- Job: guides a detachable aircraft wing onto the bar that carries it, while two people hold the wing by hand.
- The bar is 30 mm square aluminium with 3 mm corner radii. Its end face is the datum, and has a central hole 8 mm across and 12 mm deep.
- The wing's spar slides over the bar. Its bore is 30.4 mm square, anodised aluminium.
- Another tube starts inside that bore 20 mm beyond the datum; stay clear of it.
- No flight load. It takes knocks and rubbing each time a wing goes on.
- Outdoor use, rain included.
- 24 a year.

The spar has only 0.2 mm of play on each side of the bar, so a blunt end would be hard to find by hand. The nose tapers from 29.6 mm square to 20 mm over 12 mm. At its tip the bore can be 5.2 mm off to any side and still slide onto the nose. It stops 8 mm short of the next tube.

Its base is 0.2 mm inside the bar's flanks all round, so the bar carries the wing and the nose never does. But there the bore can still be 0.4 mm off, and the bar takes only 0.2 mm: on a square end the spar's edge would catch by 0.2 mm, or by 0.35 mm if the nose is glued 0.15 mm off centre. So I ask the bar's designer for a 0.5 mm chamfer all round that end, cut before the nose is bonded on. It reaches 0.15 mm further in than the worst catch, and leads the spar onto the bar. Glue that squeezes out there is wiped off, to keep the chamfer clear. A 7.7 mm spigot, 10 mm long, is bonded in the 8 mm hole. That leaves 0.15 mm for glue around it and 2 mm at the bottom for the surplus.

I print it in nylon, which is softer than the anodised bore and won't score it. At 24 a year a mould isn't worth making, and the bar itself stays a sawn piece, with only the hole and that chamfer at its end.

The model, in CadQuery:

```python
"""Joiner nose. Leads the joiner into the wing's spar."""

import cadquery as cq

BOND = 0.15
PLAY = 0.2
SPAR_CORNER = 3
JOINER = 30
JOINER_NOSE = 12
NOSE_TIP = 20
NOSE_SPIGOT = 8


def rounded_square(size):
    return cq.Sketch().rect(size, size).vertices().fillet(SPAR_CORNER).reset()


spigot = cq.Workplane("XY").circle(NOSE_SPIGOT / 2 - BOND).extrude(-(JOINER_NOSE - 2))

nose = (
    cq.Workplane("XY")
    .placeSketch(
        rounded_square(JOINER - 2 * PLAY),
        rounded_square(NOSE_TIP).moved(cq.Location(cq.Vector(0, 0, JOINER_NOSE))),
    )
    .loft()
    .union(spigot)
)

result = nose
```
